A substation's roof half is lowered onto the walls by crane and then held by screws from outside. Near each corner of the long outer wall, the roof needs a small piece that hangs down behind the wall and receives one of these screws.

The screw is an M8, 12 mm long. It passes a 9 mm hole in the 2 mm wall, 60 mm below the wall top. The piece hangs from the eave's underside, which rests on the wall top and reaches 50 mm inward from the wall's outer face. It must lie against the wall's inside when the roof is down.

To one side, a turned-in wall edge stands 28 mm from the screw's centreline. Snow bears on the wall, so this piece only keeps the roof from lifting or shifting. It must stand outdoor damp and -45 °C. Four go into each station, 240 a year.

The cleat is a short length of S235 flat bar, 80 x 8 mm, sawn 40 mm wide and tapped M8. It is welded under the eave before the roof is coated, with its thread plugged.

Thickness follows from the screw. Of its 12 mm, 2 mm pass through the wall, and the 8 mm bar gives a thread one diameter deep. The tip stands out by 2 mm, so the whole thread is used. Sheet as thin as the wall would hold fewer than two turns of an M8 thread.

The hole lies 60 mm below the eave's underside, and 20 mm of bar remain beneath its centre. The width leaves 20 mm to each side of the screw, and 8 mm of air to the turned-in wall edge.

The bar's flat face lies against the wall's inside, and the screw draws the two together.

The part in CadQuery (millimetres):

```python
"""Roof cleat."""

import cadquery as cq

WALL_TOP = 2030
ROOF_SCREW_Z = 1970
SKIRT_H = 80
SKIRT_T = 8
CLEAT_W = 40

length = CLEAT_W
screws = [0]

result = (
    cq.Workplane("XZ")
    .rect(length, SKIRT_H)
    .extrude(-SKIRT_T)
    .translate((0, 0, -SKIRT_H / 2))
    .cut(
        cq.Workplane("XZ")
        .pushPoints([(x, ROOF_SCREW_Z - WALL_TOP) for x in screws])
        .circle(8 / 2)
        .extrude(-SKIRT_T)
    )
)
```
